Eight coils of 0.71 mm enamelled wire are needle-wound on a stator stack 54 mm long, and two equal parts, one pushed in from each end, must keep the wire off the steel at about 105 °C. The poles are 7 mm wide; each slot runs from the shoes' backs, 19.5 mm from the axis, to the yoke at 25.2 mm, and the needle enters through a 1.9 mm gap between the shoes. Above the stack's end the cap leaves 8.3 mm of height, between a boss about 36 mm across and an eight-sided wall some 25.5 mm from the axis. On one of the two parts a 1 mm ring board is located by four notches, 4.3 mm wide, at 45° to the first pole and every 90° on. That makes 6,000 a year.

Eight slot liners and the coil former above them make one moulding in PA6-GF30, which takes the heat and stays stiff in thin walls. The liners are 0.85 mm thick with 0.05 mm of play, and reach 26.8 mm, so two parts can't collide in the middle of the stack. They taper by 0.55° to leave the mould.

Wire bears hardest where it turns over the pole's end, so those shoulders have a 1.3 mm radius. The liners' rounded roots would sit on the stack's sharp edges; eight pads lift the former by 0.45 mm to clear them.

The lips at each slot's mouth lean 3° towards the stack's middle, because there one half of the mould shuts on the other. The former is 5.9 mm high, and four 4 mm lugs rise another 1.5 mm to locate the board.

The part in FreeCAD (millimetres):

```python
"""Insulator. Coil former on the stack's end (z = 0), with eight slot liners that reach to the stack's middle; their lips taper toward it."""

import FreeCAD as App
import Part
from FreeCAD import Vector
from math import cos, radians, sin, tan

MOTOR_SIDE = 57
SHEET, STATOR_SHEETS = 0.5, 108
STACK_L = SHEET * STATOR_SHEETS
SHUT_OFF = 3  # the lean of an opening's edge, where one half of its mould shuts on the other
INSIDE_R, OUTSIDE_R = 0.45, 1.3  # corners of the thin nylon coil formers: half a wall inside, a wall more outside
POLES = 8
POLE_W = 7
SHOE_BACK = 19.5
YOKE = 25.2
LINER_T, LINER_PLAY, LINER_L, LINER_DRAFT = 0.85, 0.05, STACK_L / 2 - 0.2, 0.55
FORMER_IN, FORMER_OUT, FORMER_H, FORMER_SHOE_W, MOUTH_BACK = SHOE_BACK - 0.1, 25.3, 5.9, 14, 22.35
FORMER_LIFT, FORMER_PAD = INSIDE_R, 4.5  # a pad on each pole lifts the liners' rounded roots clear of the stack's sharp edges
FORMER_FLOOR = FORMER_LIFT + LINER_T
LUG_W, LUG_H = 4, 1.5
CAP_DRAFT = 1

Z = Vector(0, 0, 1)


def polar(radius, angle):
    return radius * cos(radians(angle)), radius * sin(radians(angle))


HALF_POLE = 180 / POLES


def turned(point, angle):
    return App.Rotation(Z, angle).multVec(point)


def around(shape, count=POLES, start=0):
    """Copies of the shape, evenly spaced about the Z axis."""
    return [shape.rotated(Vector(), Z, start + i * 360 / count) for i in range(count)]


def octagon(apothem, z=0):
    radius = apothem / cos(radians(HALF_POLE))
    points = [Vector(*polar(radius, HALF_POLE * (2 * i + 1)), z) for i in range(POLES)]
    return points + points[:1]


def prism(outline, height):
    return Part.Face(Part.makePolygon(outline)).extrude(Vector(0, 0, height))


def loft(lower, upper):
    return Part.makeLoft([Part.makePolygon(lower), Part.makePolygon(upper)], True, True)


def flat_sided(lower, upper):
    """The solid between two closed outlines with parallel edges, with a plane for each side."""
    outlines = [lower, upper]
    for i in range(len(lower) - 1):
        outlines.append([lower[i], lower[i + 1], upper[i + 1], upper[i], lower[i]])
    return Part.makeSolid(Part.makeShell([Part.Face(Part.makePolygon(o)) for o in outlines]))


def slot_outline(inset=0, z=0):
    """The winding slot between the poles at 0 and 45 degrees."""
    near, far, flank, slope = SHOE_BACK + inset, YOKE - inset, POLE_W / 2 + inset, tan(radians(HALF_POLE))
    half = [Vector(near, near * slope, z), Vector(near, flank, z), Vector(far, flank, z), Vector(far, far * slope, z)]
    other = [turned(Vector(p.x, -p.y, z), 2 * HALF_POLE) for p in (half[2], half[1])]
    return half + other + half[:1]


def slope(height, angle):
    return height * tan(radians(angle))


LINER_IN = LINER_PLAY + LINER_T


def slot_taper(inset):
    """The slot from the former's underside to the liner's tip, narrowing with the liner's draft."""
    return flat_sided(*[slot_outline(inset - slope(z, LINER_DRAFT), z) for z in (-LINER_L, FORMER_LIFT)])


def mouth_taper(end, angle):
    """The liner's opening, widening by that angle from the former's underside to the height end; its edges are square to the two pole shoes."""
    outlines = []
    for z in (FORMER_LIFT, end):
        gain, lip = slope(abs(z - FORMER_LIFT), angle), SHOE_BACK + LINER_IN - slope(z, LINER_DRAFT)
        edge = [turned(Vector(x, FORMER_SHOE_W / 2 - gain, z), -HALF_POLE) for x in (FORMER_IN - 0.5, lip + 0.1)]
        edge.append(Vector(MOUTH_BACK + gain, edge[-1].y, z))
        outlines.append(edge + [Vector(p.x, -p.y, z) for p in edge[::-1]] + edge[:1])
    return loft(*outlines).rotated(Vector(), Z, HALF_POLE)


def winding_room(top, bottom):
    """The room for the wire: a drafted ring, less a round-shouldered saddle on each pole, with a radius where the saddles meet its walls."""
    insets = [(LINER_IN - slope(z, LINER_DRAFT), z) for z in (bottom, top)]
    outer = flat_sided(*[octagon(YOKE - inset, z) for inset, z in insets])
    inner = flat_sided(*[octagon(SHOE_BACK + inset, z) for inset, z in insets])
    room = outer.cut(inner)

    foot = POLE_W / 2 + LINER_IN - slope(bottom, LINER_DRAFT)
    shoulder = POLE_W / 2 + LINER_IN - slope(FORMER_FLOOR, LINER_DRAFT)
    section = [
        Vector(SHOE_BACK, -foot, bottom),
        Vector(SHOE_BACK, foot, bottom),
        Vector(SHOE_BACK, shoulder, FORMER_FLOOR),
        Vector(SHOE_BACK, -shoulder, FORMER_FLOOR),
    ]
    saddle = Part.Face(Part.makePolygon(section + section[:1])).extrude(Vector(YOKE - SHOE_BACK, 0, 0))
    shoulders = [e for e in saddle.Edges
                 if abs(e.CenterOfMass.z - FORMER_FLOOR) < 0.001 and abs(e.CenterOfMass.y) > 1]
    saddle = saddle.makeFillet(OUTSIDE_R, shoulders)
    room = room.cut(around(saddle))

    ends = [e for face in room.Faces if isinstance(face.Surface, Part.Cylinder)
            for e in face.Edges if isinstance(e.Curve, Part.Ellipse)]
    return room.makeFillet(INSIDE_R, ends)


def slot_liner():
    """The outside of one liner, with its four corners rounded."""
    liner = slot_taper(LINER_PLAY)
    across = Vector(*polar(1, HALF_POLE + 90), 0)
    upright = [e for e in liner.Edges if e.Length > LINER_L and abs(e.CenterOfMass.dot(across)) > 1]
    return liner.makeFillet(OUTSIDE_R, upright)


top = FORMER_H + LUG_H
lean = slope(top, CAP_DRAFT)

former = prism(octagon(FORMER_OUT + 1, FORMER_LIFT), top - FORMER_LIFT)
former = former.multiFuse(around(slot_liner())).removeSplitter()

# the liners' roots; the longer edges at this height are the octagon's own
roots = [e for e in former.Edges
         if e.Length < YOKE / 2 and all(abs(v.Z - FORMER_LIFT) < 0.001 for v in e.Vertexes)]
former = former.makeFillet(INSIDE_R, roots)

# drafted outer wall
outside = prism(octagon(FORMER_OUT + 2), top).cut(loft(octagon(FORMER_OUT), octagon(FORMER_OUT - lean, top)))
former = former.cut(outside)
former = former.cut(loft(octagon(FORMER_IN), octagon(FORMER_IN + lean, top)))

pad = Part.makeBox(FORMER_PAD, FORMER_PAD, FORMER_LIFT,
                   Vector((SHOE_BACK + YOKE) / 2 - FORMER_PAD / 2, -FORMER_PAD / 2, 0))
pad = pad.makeFillet(INSIDE_R, [e for e in pad.Edges if e.Length < FORMER_PAD / 2])
former = former.multiFuse(around(pad)).removeSplitter()

lug = Part.makeBox(4, LUG_W, LUG_H, Vector(FORMER_OUT - 2, -LUG_W / 2, FORMER_H))
above = Part.makeCylinder(MOTOR_SIDE, LUG_H, Vector(0, 0, FORMER_H))
former = former.cut(above.cut(around(lug, 4, 2 * HALF_POLE)))

former = former.cut(winding_room(top + 1, -LINER_L - 1))
for mouth in (mouth_taper(top, LINER_DRAFT), mouth_taper(-LINER_L - 1, SHUT_OFF)):
    former = former.cut(around(mouth))

result = former.removeSplitter()
Part.show(result)
```
